- Lets a robot's lifting shaft turn while the bellows round it stands still.
- Datum: the bearing's outer face; distances run into the bellows.
- Bearing: sealed, 25 × 37 × 7 mm, from 0 to 7 mm, its outer ring bonded in. The inner ring turns, and is Ø28.8 outside.
- A turning collar, Ø39, ends 1.5 mm before the datum.
- A turning sleeve, Ø26, starts at 7 mm.
- Bellows cuff: urethane, Ø40.7 bore, 1.6 mm thick, squeezed by 0.35 mm under a band clamp 10 mm wide.
- Cleanroom, ISO class 4: the joint must not leak grease or dust.
- Load: the bellows' light pull and the seals' drag.
- Two per robot, 6,000 a year.

With so little load, the ring can be as thin as the bearing and cuff allow. It is turned from 6061-T6 bar.

The cuff's seat is Ø41, so the Ø40.7 cuff goes on with a slight stretch. The bearing's seat is Ø37.05, with room for the bonding compound, and 2 mm of wall lies between them.

A rim at the open end, Ø43.5 and 2 mm wide, stops the cuff. Its diameter equals that of the squeezed cuff, so the clamp comes to rest on it and can't crush the urethane.

At the inner end a shoulder locates the bearing's outer ring. It is relieved by 1 mm, so that it can't rub on the turning inner ring. Beyond that, a lip of Ø28 leaves 1 mm round the Ø26 sleeve and shields the bearing's seal. The open end stays 1 mm off the collar.

The part in CadQuery (millimetres):

```python
"""Bellows holder; origin on its open end, 0.5 before the bearing's outer face, with z into the bellows."""

import cadquery as cq

LEAD_IN = 0.5
BOND_GAP = 0.05
STOP_H = 10.5
STOP_NECK_H = 1.5
BUFFER = (26, 19.7, 34)  # the turning sleeve: outside, bore, length
CUFF_BEARING = (25, 37, 7)  # 6805-2RS, whose seals close the bellows
CUFF_HOLDER_D, CUFF_HOLDER_H, CUFF_HOLDER_Z, CUFF_HOLDER_LIP, CUFF_HOLDER_RIM = 41, 10.5, 11.5, 2, 2
CUFF_T = 1.6
CUFF_SQUEEZE = 0.35


def half_section(*points):
    """(radius, height) corners of a round piece."""
    return cq.Workplane("XZ").polyline(points).close()


STOP_L = STOP_H + STOP_NECK_H + CUFF_BEARING[2]
CUFF_SEAT_H = STOP_L - CUFF_HOLDER_Z


def bellows_holder_section():
    r, bore, lip, top, c = CUFF_HOLDER_D / 2, (CUFF_BEARING[1] + BOND_GAP) / 2, BUFFER[0] / 2 + 1, CUFF_HOLDER_H, LEAD_IN
    rim = r + CUFF_T - CUFF_SQUEEZE  # stops the cuff, and the clamp once the cuff is squeezed
    return [(bore + c, 0), (rim, 0), (rim, CUFF_HOLDER_RIM), (r, CUFF_HOLDER_RIM), (r, top - c), (r - c, top), (lip, top), (lip, top - CUFF_HOLDER_LIP), (bore - 2, top - CUFF_HOLDER_LIP),
            (bore - 2, CUFF_SEAT_H), (bore, CUFF_SEAT_H), (bore, c)]


holder = half_section(*bellows_holder_section()).revolve(360, (0, 0, 0), (0, 1, 0))

result = holder
```
